- The side member of a sliding roller floor, which carries half a layer of cartons and then draws out by 500 mm from under it. Each floor has one at the left and one at the right.
- Datum: the bar's middle.
- Inner edge: ten conveyor rollers on fixed 10 mm pins, 60 mm apart, centred. Two round tie bars with M8 threads in their ends, at ±330 mm.
- Outer edge: it slides in a plastic track with a groove 20.4 mm high and about 12 deep.
- Top: a rail with a drive chain, 20 mm wide, with M6 threads from below at 0 and ±240 mm, 16.5 mm from the inner edge.
- An 8 mm pin near the floor's inner end, at 310 mm and 33 mm from the inner edge, meets the end stops.
- A quarter of a 130 kg layer rests on it.
- 1,200 a year.

The groove fixes the height: a standard flat of 20 mm runs in it with 0.4 mm of play. The load is only 130 × 9.81 / 4 = 319 N, so 6061 bar, sawn to 700 mm and drilled, is ample.

The width of 50 mm gives each job its own place. The outer edge runs in the track, the chain's rail lies on top, and the roller pins enter the inner edge in blind holes 12 mm deep. Blind holes also keep the pins from wandering into the track. The rail's screws come up midway between roller pins, so the two sets of holes never meet.

M8 screws pass through the whole width into the tie bars. They are countersunk, because a head would foul the track.

The stop pin's hole is drilled at both ends, though only one is used. One would do, for the bar is alike above and below, and turned over it serves the other side of a floor. With both holes the same piece fits either side, whichever end goes first.

The part in FreeCAD (millimetres):

```python
"""Floor bar, drawn on end about its middle: its length lies along z, its thickness along y, and its inner edge looks toward -x."""

import FreeCAD as App
import Part
from FreeCAD import Vector

CLEARANCE = {3: 3.4, 4: 4.5, 5: 5.5, 6: 6.6, 8: 9, 10: 11, 12: 13.5, 16: 17.5, 20: 22}


def countersunk(face, axis, m, depth):
    """A clearance hole with a 90 degree countersink, from a point on the face along an axis into the metal."""
    d, cone_d = CLEARANCE[m], 2.24 * m
    hole = Part.makeCylinder(d / 2, depth, face, axis)
    return hole.fuse(Part.makeCone(cone_d / 2, d / 2, (cone_d - d) / 2, face, axis))


def blind(face, axis, d, depth):
    """A drilled hole with the drill's point at its end."""
    hole = Part.makeCylinder(d / 2, depth, face, axis)
    return hole.fuse(Part.makeCone(d / 2, 0, 0.3 * d, face + axis * depth, axis))


FRAME_Y = 720
FLOOR_BAR = (50, 20, 700)
FLOOR_BAR_X = 726.5
FLOOR_CHAIN_X = 743
ROLLER_PITCH = 60
ROLLER_PIN = 10
ROLLER_YS, TIE_YS = [-90 - ROLLER_PITCH * k for k in range(10)], (-30, -690)
CHAIN_BOLT_YS = (-120, -360, -600)
DOG_AT = (759.5, -50)
DOG_D = 8
FLOOR_BAR_Y = -FRAME_Y / 2

width, thickness, length = FLOOR_BAR
middle_x = FLOOR_BAR_X + width / 2

cuts = []
for y in ROLLER_YS:
    cuts.append(blind(Vector(-width / 2, 0, y - FLOOR_BAR_Y), Vector(1, 0, 0), ROLLER_PIN + 0.2, 12))
for y in TIE_YS:
    cuts.append(countersunk(Vector(width / 2, 0, y - FLOOR_BAR_Y), Vector(-1, 0, 0), 8, width))
for y in CHAIN_BOLT_YS:
    face = Vector(FLOOR_CHAIN_X - middle_x, thickness / 2, y - FLOOR_BAR_Y)
    cuts.append(Part.makeCylinder(CLEARANCE[6] / 2, thickness, face, Vector(0, -1, 0)))
for way in (-1, 1):
    face = Vector(DOG_AT[0] - middle_x, thickness / 2, way * (DOG_AT[1] - FLOOR_BAR_Y))
    cuts.append(Part.makeCylinder(DOG_D / 2, thickness, face, Vector(0, -1, 0)))

piece = Part.makeBox(width, thickness, length, Vector(-width / 2, -thickness / 2, -length / 2))

result = piece.cut(cuts)
Part.show(result)
```
